Please design the piece that gives the screws of a mast's lid something to bite into. The mast is a box of 3 mm sheet, open at the top, and the 8 mm lid must come off for service. One piece goes on each side wall, inside, 600 a year in all.

The lid also carries the lifting eye for the whole machine. With a factor of two for jerks, the rear screw on each side pulls with 2.9 kN.

Datum: the inner face of the mast's front wall and the top edge of its side walls. M8 countersunk screws, 20 long, sit 24 and 142 mm behind the front wall and 15 mm in from the side wall. From 167 mm back the space belongs to a trolley that is lowered in from above. Further forward, screw heads on the trolley's chain anchor post pass 30.8 mm from the left side wall. A partition ends 28 mm below the top edge, and a lamp's thread leaves 35 mm from the side wall.

The mast's 3 mm wall has no edge to tap, so each side gets a bar of S235 flat, 30 x 8, welded inside with its top level with the wall's.

At 156 mm long it carries both screws, 19 mm from its ends, and its rear end stops 6 mm short of the trolley's space. At 30 mm wide, the left bar clears the trolley's screw heads by only 0.8 mm, so its inner edge stays free of weld, and the trolley's sprung catch is held in as it passes. One bar per side keeps the two threads in line, where two separate blocks would each need placing.

The screw pulls 15 mm from the wall. 2.9 kN x 15 mm = 44 N·m, carried by about 34 mm of the bar's length at 8 mm thickness, comes to 120 MPa. Eight millimetres is also one screw diameter of thread.

Flat bar comes in this section, so the piece is only sawn to length. The M8 holes are tapped in a jig after welding, because weld shrinkage would otherwise shift them against the lid.

The model, in build123d:

```python
"""Cap seat. x points to the mast's front wall, z up. The origin is the middle of the bar: 83 behind the front wall's inner face,
15 in from the side wall and 4 below its top edge. CAP_SCREW_XS counts forward from the machine's rear axle; only the pitch matters here."""

from build123d import *

X, Y, Z = Vector(1, 0, 0), Vector(0, 1, 0), Vector(0, 0, 1)
CAP_SEAT, CAP_SCREW_XS = (156, 30, 8), (-55, 63)


def at(point, axis=Z, x_dir=None):
    """A place whose z axis points along axis."""
    return Plane(point, x_dir=x_dir or (Y if abs(Vector(axis).X) > 0.9 else X), z_dir=axis).location


def flat(points, z, axis=Z):
    return [at((x, y, z), axis) for x, y in points]


SEAT_HOLES = flat([(x - sum(CAP_SCREW_XS) / 2, 0) for x in CAP_SCREW_XS], CAP_SEAT[2] / 2)

with BuildPart() as seat:
    Box(*CAP_SEAT)
    with Locations(SEAT_HOLES):
        Hole(8 / 2)

result = seat.part
```
